- Function: carries a shoulder drive on the outside of the flat, upright side plate of a robot's chest, which is 4 mm thick.
- Datum: centre of the drive's back face, 26.4 mm out from the plate. The drive points outward and 12° up.
- Drive: 62 mm across. Its back has a 12 mm spigot 6 mm long, whose first 1 mm is a 14.4 mm collar, and on a 56 mm circle a 3 mm dowel and six holes for M3 screws. The holes lie at 45°, 90°, 135°, 225°, 270° and 315° and the dowel at 112°, counted anticlockwise from the downward side as seen from outside. The M3 threads start 8.5 mm inside the back face.
- Screws through the plate come from inside the chest.
- Load: up to 36 N m from the arm's drives, about this drive's axis or across it.
- One design should serve left and right.
- 1,000 a year.

The drive's screws need a key from behind, so the part is an open bridge: a 6 mm plate against the drive, and two 9 mm legs down to the chest.

The legs stand above and below, where the screw circle has gaps. They start 24 mm from the axis, just outside the M3 heads. Along the drive's axis they are about 15 and 27 mm long behind the 6 mm plate, and their feet are cut at 12° to lie flat on the side plate. That slant costs one extra set-up on an angle plate. In return the bridge needs no wedge, and half a turn about the vertical makes a left one a right one.

Leg centres are 57 mm apart, so 36 N m across the drive pulls a leg with 36 / 0.057 = 632 N. Three M4 screws in each foot share it. At that load 6061-T6 is strong enough, and it is milled from a block and anodised.

The part in CadQuery (millimetres):

```python
"""Shoulder bridge. Holds a shoulder pitch drive by its back, with its legs cut to the side plate.
The origin is the centre of the drive's output face, with z outward along the drive and x down; the drive's back lies on z = -56."""

import math
import cadquery as cq

SHOULDER_Y, SHOULDER_Z, SHOULDER_RAISE, SHOULDER_REACH = 188, 248, 12, 55
PITCH = {2: 0.4, 2.5: 0.45, 3: 0.5, 4: 0.7, 5: 0.8}
CLEARANCE = {2: 2.2, 2.5: 2.9, 3: 3.4, 4: 4.5, 5: 5.5}
LEAD_IN = 0.4
SLIP = 0.03
REAR_DOWEL_ANGLE = 112
REAR_ANGLES = (45, 90, 135, 225, 270, 315)
LENGTH, CASE_R, CASE_M, BEARING_BORE = 56, 28, 3, 12  # of the medium drive
IDLER_GAP = 1
TORSO_HALF = 49
SIDE_T = 4
BRIDGE_HALF, BRIDGE_LEG, BRIDGE_T = 33, 9, 6


def sin(degrees):
    return math.sin(math.radians(degrees))


def cos(degrees):
    return math.cos(math.radians(degrees))


def tan(degrees):
    return math.tan(math.radians(degrees))


def polar(r, angle):
    return r * cos(angle), r * sin(angle)


# The output face of the shoulder pitch drive, in the torso
FACE_Y = SHOULDER_Y - SHOULDER_REACH * cos(SHOULDER_RAISE)
FACE_Z = SHOULDER_Z - SHOULDER_REACH * sin(SHOULDER_RAISE)
SIDE_Y = TORSO_HALF + SIDE_T  # the side plate's outer face


def foot(x):
    """The point at x where a leg meets the side plate."""
    return x, (SIDE_Y - FACE_Y - x * sin(SHOULDER_RAISE)) / cos(SHOULDER_RAISE)


def bridge_spots():
    """The screws from inside a side plate into the legs of a shoulder bridge, as (height, x) in the torso."""
    spots = []
    for way in (1, -1):
        reach = way * (BRIDGE_HALF - BRIDGE_LEG / 2)
        leg_y = FACE_Y + reach * sin(SHOULDER_RAISE)
        leg_z = FACE_Z - reach * cos(SHOULDER_RAISE)
        z = leg_z - (leg_y - SIDE_Y - 5) * tan(SHOULDER_RAISE)
        spots += [(round(z), x) for x in (-22, 0, 22)]
    return spots


back = -LENGTH
inside = BRIDGE_HALF - BRIDGE_LEG
bridge = (
    cq.Workplane("XZ")
    .polyline([
        (-BRIDGE_HALF, back), (BRIDGE_HALF, back),
        foot(BRIDGE_HALF), foot(inside),
        (inside, back - BRIDGE_T), (-inside, back - BRIDGE_T),
        foot(-inside), foot(-BRIDGE_HALF),
    ])
    .close()
    .extrude(BRIDGE_HALF, both=True)
    .edges("|Z and (<X or >X)")
    .fillet(4)
)

# The pilot bore, dowel hole and screw holes that hold the drive by its back
recess = IDLER_GAP + 0.2
pilot = BEARING_BORE + SLIP
bridge = (
    bridge.copyWorkplane(cq.Workplane("XY", origin=(0, 0, back)))
    .pushPoints([polar(CASE_R, REAR_DOWEL_ANGLE)])
    .cskHole(CASE_M, CASE_M + 2 * LEAD_IN, 90)
    .pushPoints([polar(CASE_R, a) for a in REAR_ANGLES])
    .hole(CLEARANCE[CASE_M])
    .pushPoints([(0, 0)])
    .hole(BEARING_BORE + 4, recess)
    .copyWorkplane(cq.Workplane("XY", origin=(0, 0, back - recess)))
    .pushPoints([(0, 0)])
    .cskHole(pilot, pilot + 2 * LEAD_IN, 90)
)

# Blind threads in the feet, with the tap drill's run-on below them
s, c = sin(SHOULDER_RAISE), cos(SHOULDER_RAISE)
side_plate = cq.Plane(
    origin=((SIDE_Y - FACE_Y) * s + FACE_Z * c, 0, (SIDE_Y - FACE_Y) * c - FACE_Z * s),
    xDir=(-c, 0, s),  # up in the torso
    normal=(-s, 0, -c),
)
bridge = (
    bridge.copyWorkplane(cq.Workplane(side_plate))
    .pushPoints(bridge_spots())
    .hole(4, 9)
    .pushPoints(bridge_spots())
    .hole(4 - PITCH[4], 9 + 2 * PITCH[4])
)

result = bridge
```
